Job: the top plate of a positioner's post, onto which a headstock or a tailstock is bolted.

The post is a steel box tube 190.5 mm square, centred beneath. The stock above is held by four M16 bolts on a rectangle of 252 mm across and 180 mm along the machine, centred on the post. Heads or nuts, 24 mm wide, sit below the plate and must be reached with a tool. At each bolt a slotted shim pack, 44 mm across by 50 along, lies between plate and stock, because the two stocks are lined up within 0.2 mm.

The table's drive twists the stock with 1,020 N m about the lengthwise axis, in both directions. Make 300 a year, for indoor use.

The bolts lie 126 mm from the centre and the post's face at 95 mm, so they pass outside the tube. About 19 mm remains between a bolt head and the post, which leaves room for the weld and a tool.

The plate is 328 x 256 mm. This gives 38 mm from each bolt to the edges and supports the shims over their whole area. The holes are 18 mm, so the stock can shift a little while it is lined up.

The couple pulls with 1,020 / 0.252 = 4 kN on one side, 31 mm outside the post. On a plate 15.88 mm thick and 256 wide, that is about 12 MPa. The thickness is there for stiffness, so that tightening on shims doesn't bend the seat.

It is laser-cut S235, which welds readily to the post. A 60 mm hole is cut in the middle.

CAD program (CadQuery, mm):

```python
"""Post cap."""

import cadquery as cq

PLATE_16 = 15.88
CLEARANCE = {3: 3.4, 4: 4.5, 5: 5.5, 6: 6.6, 8: 9, 10: 11, 12: 13.5, 16: 18}

thickness = PLATE_16

result = (
    cq.Workplane("XY")
    .rect(328, 256)
    .extrude(thickness)
    .edges("|Z")
    .fillet(8)
    .faces(">Z")
    .workplane(origin=(0, 0, thickness))
    .rect(252, 180, forConstruction=True)
    .vertices()
    .hole(CLEARANCE[16])
    .faces(">Z")
    .workplane(origin=(0, 0, thickness))
    .hole(60)
)
```
